At the foot of a battery can, this part carries two wrapped cores weighing 4.8 kg when wet and keeps them clear of the can's inner foot radius of 1.2 mm. The can is 171.7 x 70.0 mm inside. Liquid that runs down the broad walls must pass underneath the cores to twelve 4 mm holes in their wrap, at x = ±12, ±36 and ±60 mm and y = ±17.5 mm from the centre of the floor, y being across the broad walls. Height is scarce, because every millimetre here is lost to the cores. The part stays in electrolyte for life, and 1,000,000 are used a year.

A flat sheet is enough: 47 N spread over the floor is a trivial load. I die cut it from 1 mm PP, which withstands the electrolyte and can be heat-sealed to the wrap.

The flat part of the floor measures 169.3 x 67.6 mm inside the foot radius. At 168 x 66 mm the spacer lies on it with at least 0.6 mm to spare all round. Its 1 mm of height lifts the cores to where the radius has all but run out into the wall.

Twelve channels, 4 mm wide, are cut right through from the two long edges. Each ends in a half-round centred on one of the wrap's holes, 17.5 mm from the middle. Liquid enters at the broad wall and flows along the floor to the hole. The webs between channels are 20 mm wide, so the sheet stays flat in handling.

The model, in OpenSCAD:

```openscad
// Bottom spacer.

$fn = 96;

corner_r = 3;
spacer_w = 168;
spacer_d = 66;
spacer_t = 1;
drain_d = 4;
drain_grid = [24, 35, 6, 2];  // holes in the core wrap, over the spacer's channels

module rounded_rectangle(w, d, r) {
    offset(r) square([w - 2 * r, d - 2 * r], center = true);
}

// slot along y, length between the centres of its ends
module slot(length, d) {
    hull()
        for (y = [-length / 2, length / 2])
            translate([0, y]) circle(d = d);
}

module grid(dx, dy, nx, ny) {
    for (i = [0 : nx - 1], j = [0 : ny - 1])
        translate([(i - (nx - 1) / 2) * dx, (j - (ny - 1) / 2) * dy])
            children();
}

// lifts the cores clear of the radius at the can's foot; channels from its edges lead electrolyte under them
module spacer() {
    linear_extrude(spacer_t)
        difference() {
            rounded_rectangle(spacer_w, spacer_d, corner_r);
            grid(drain_grid[0], spacer_d, drain_grid[2], drain_grid[3])
                slot(spacer_d - drain_grid[1], drain_d);
        }
}

spacer();
```
